- Closes a hand hole near the top of a machine column, through which a fitter reaches the leads inside.
- Datum: the middle of the hole.
- The hole is 344 mm wide and 94 mm high with 10 mm corners, in a flat 6 mm steel wall.
- The wall has six M5 threads, at x = -181, 0 and 181 and y = ±56.
- A flange crosses the column 70 mm above the datum; the flat of the wall ends 216 mm to either side.
- No load but a leaning hand. Fine metal dust outside; it should look like the painted column.
- Opened a few times in the machine's life.
- 40 a year.

A dust cover that is seldom opened needs only to lie flat and look tidy.

It is a plain 2 mm sheet of DC01, 380 x 130 mm. That laps the hole by 18 mm all round and stays 5 mm below the flange. The six 5.5 mm holes follow the wall's threads, 9 mm in from the long edges. The middle pair halves the free length to 181 mm, so the thin sheet lies down without folded edges or a frame.

Laser cutting makes outline and holes in one pass with no tooling, and no bend follows. The corners have a 4 mm radius so that they don't catch a sleeve and the powder coat covers them.

The model, in build123d:

```python
"""Column lid."""

from build123d import *

CLEAR = {3: 3.4, 4: 4.5, 5: 5.5, 6: 6.6, 8: 9, 10: 11, 16: 17.5, 20: 22}  # ISO 273, medium
LID_T, LID_EDGE = 2, 9
COLUMN_LID = (380, 130)
UP = (0, 0, 1)
HANGING = (Align.CENTER, Align.CENTER, Align.MAX)


def place(origin, z=UP, x=None):
    return Location(Plane(origin, x_dir=x, z_dir=z))


def row(pitch, count):
    return [(k - (count - 1) / 2) * pitch for k in range(count)]


def on(points, z):
    return [(p[0], p[1], z) for p in points]


def drill(points, face, d, depth):
    """Holes from points on a face that looks the way `face`."""
    with Locations(*[place(p, face) for p in points]):
        Cylinder(d / 2, depth, align=HANGING, mode=Mode.SUBTRACT)


def polygon(points, radius=0):
    with BuildSketch() as outline:
        Polygon(*points, align=None)
        if radius:
            fillet(outline.vertices(), radius)
    return outline.sketch


def rectangle(w, h, radius=0):
    return polygon([(-w / 2, -h / 2), (w / 2, -h / 2), (w / 2, h / 2), (-w / 2, h / 2)], radius)


def plate(w, h, t, radius=0):
    """A plate about the origin, from z = 0 up."""
    extrude(rectangle(w, h, radius), amount=t, dir=UP)


COLUMN_LID_SCREWS = [(x, y, 0) for x in row(COLUMN_LID[0] / 2 - LID_EDGE, 3) for y in row(COLUMN_LID[1] - 2 * LID_EDGE, 2)]

with BuildPart() as lid:
    plate(*COLUMN_LID, LID_T, 4)
    drill(on(COLUMN_LID_SCREWS, LID_T), UP, CLEAR[5], LID_T)

result = lid.part
```
